Design the lower end of a welded column that carries a robot arm on a steel deck. Datum: the arm's shoulder axis at deck level, x right, y to the rear.

A rectangular tube, 120 × 200 mm outside and 108 × 188 mm inside, is welded on top with a 4 mm seam, centred at (0, 32). The deck has M8 threads at (±60, −90) and (±60, 154), and 6.03 mm reamed holes at (0, −90) and (0, 154) that fix the column's position. Cables rise through a 90 mm hole in the deck at (8, 56).

At full speed the arm tilts the column with up to 750 N m in any direction and twists it with 127 N m. The column must stand square after welding. Dry room; 40 a year.

Tilting is worst across the short side. A plate 150 mm wide pivots on its edge, 135 mm from the far pair of screws, so each of them pulls 750 / 0.135 / 2 = 2.8 kN, well within an M8. The screws sit 22 mm beyond the tube's end, which bends the plate with 61 N m. With some 60 mm of width at work, 12 mm steel sees about 42 N/mm².

The plate is 150 × 276 mm, so 15 to 16 mm of steel remains outside each screw centre. The screw heads stay 15 mm from the tube, clear of the seam. The 90 mm cable hole matches the deck's and just fits inside the tube.

S235 welds easily and is laser cut. Welding pulls the plate out of flat, so its underside is faced and the holes are drilled afterwards. The two locating holes are reamed to 5.98 mm to grip a round dowel and a diamond pin. Powder coating comes last, with the underside and the two locating holes masked: a coat of some 0.08 mm would narrow the holes by 0.16 mm, too tight for the pins, and spoil the faced seat.

CAD program (OpenSCAD, mm):

```openscad
// Pedestal flange.

$fn = 96;

CLEARANCE_M8 = 9;
DOWEL_TIGHT = 5.98;

CABLE_WAY = 90;
CABLE_WAY_AT = [8, 56];  // from the shoulder axis
PEDESTAL_Y = 32;
PEDESTAL_T = 12;
PEDESTAL_FLANGE = [150, 276];
PEDESTAL_BOLTS = corners(120, 244, 0, PEDESTAL_Y);
PEDESTAL_DOWELS = [for (way = [-1, 1]) [0, PEDESTAL_Y + way * 122]];

eps = 0.01;

function corners(w, h, x = 0, y = 0) =
    [for (i = [-1, 1], j = [-1, 1]) [x + i * w / 2, y + j * h / 2]];

module block(size, z0, z1, at = [0, 0], r = 0) {
    translate([at[0], at[1], z0])
        linear_extrude(z1 - z0)
            offset(r) offset(delta = -r)
                square(size, center = true);
}

module bore(d, z0, z1, at = [[0, 0]]) {
    for (p = at)
        translate([p[0], p[1], z0 - eps])
            cylinder(d = d, h = z1 - z0 + 2 * eps);
}

difference() {
    block(PEDESTAL_FLANGE, 0, PEDESTAL_T, [0, PEDESTAL_Y], 8);
    bore(CABLE_WAY, 0, PEDESTAL_T, [CABLE_WAY_AT], $fn = 180);
    bore(CLEARANCE_M8, 0, PEDESTAL_T, PEDESTAL_BOLTS);
    bore(DOWEL_TIGHT, 0, PEDESTAL_T, PEDESTAL_DOWELS);
}
```
